A belt guard opens so that the operator can move the belt. This part is the side wall that comes away with the lid and closes the guard's lower half.

Take the lower pulley's axis as origin, with the guard's second centre 256 mm to the right.
- Lid: flat, with ends of 110 and 115 mm radius joined by tangents. The wall is welded to its inner face, 84.5 mm from the guard's rear face.
- Back plate: its front face is at 1.5 mm. It stays on the machine.
- Fixed upper wall: its outside is 1.5 mm inside the lid's edge. It reaches 19° below the line of centres at both ends.
- Two M6 weld nuts in that wall, 12° below the line at each end, 43 mm from the rear face.

No finger may reach the belt. 400 a year.

The wall only has to keep fingers out and hold its shape, so 1.5 mm DC01 is enough. It is cut flat by laser with both screw holes in it, then rolled at the ends to 110 and 115 mm outside radius. The straight run between them needs no forming.

Its outside is flush with the lid's edge, where it is welded. Its inside then lies against the fixed wall, so the two overlap without a gap. The band starts 12 mm below the line of centres, and the fixed wall reaches down to 19° at the ends. They overlap there, and both screws pass through the overlap. The 6.6 mm holes give the M6 screws some play for a welded, rolled part.

It is 82.5 mm wide and stops 0.5 mm short of the back plate. The lid can then close fully on its screws without the edge grinding on the paint.

The part in CadQuery (millimetres):

```python
"""Belt lid band."""

from math import acos, cos, degrees, radians, sin
import cadquery as cq

GUARD_D = 86
GUARD_R = (110, 115)
GUARD_T = 1.5
GUARD_CENTRES = 256
CLEAR = {3: 3.4, 4: 4.5, 5: 5.5, 6: 6.6, 8: 9, 10: 11, 12: 13.5}
LID_SCREWS = [(0, GUARD_R[0], 192), (GUARD_CENTRES, GUARD_R[1], -12)]  # centre x, radius, angle


def polar(x, r, angle):
    """A point on a circle that is centred at x on the x axis."""
    return x + r * cos(radians(angle)), r * sin(radians(angle))


def guard_outline(inset, span):
    """Two circles and their common tangents, extruded over span in z."""
    ra, rb = GUARD_R[0] - inset, GUARD_R[1] - inset
    spread = degrees(acos((ra - rb) / GUARD_CENTRES))
    return (
        cq.Workplane("XY", origin=(0, 0, span[0]))
        .moveTo(*polar(0, ra, spread))
        .threePointArc((-ra, 0), polar(0, ra, -spread))
        .lineTo(*polar(GUARD_CENTRES, rb, -spread))
        .threePointArc((GUARD_CENTRES + rb, 0), polar(GUARD_CENTRES, rb, spread))
        .close()
        .extrude(span[1] - span[0])
    )


band = guard_outline(0, (GUARD_T + 0.5, GUARD_D - GUARD_T))
band = band.cut(guard_outline(GUARD_T, (0, GUARD_D)))
band = band.cut(cq.Workplane("XY").box(700, 212, GUARD_D, centered=False).translate((-200, -12, 0)))

for x, r, angle in LID_SCREWS:
    plane = cq.Plane(
        origin=(*polar(x, r, angle), GUARD_D / 2),
        xDir=(0, 0, 1),
        normal=(*polar(0, 1, angle), 0),
    )
    band = band.cut(cq.Workplane(plane).circle(CLEAR[6] / 2).extrude(-4))

result = band
```
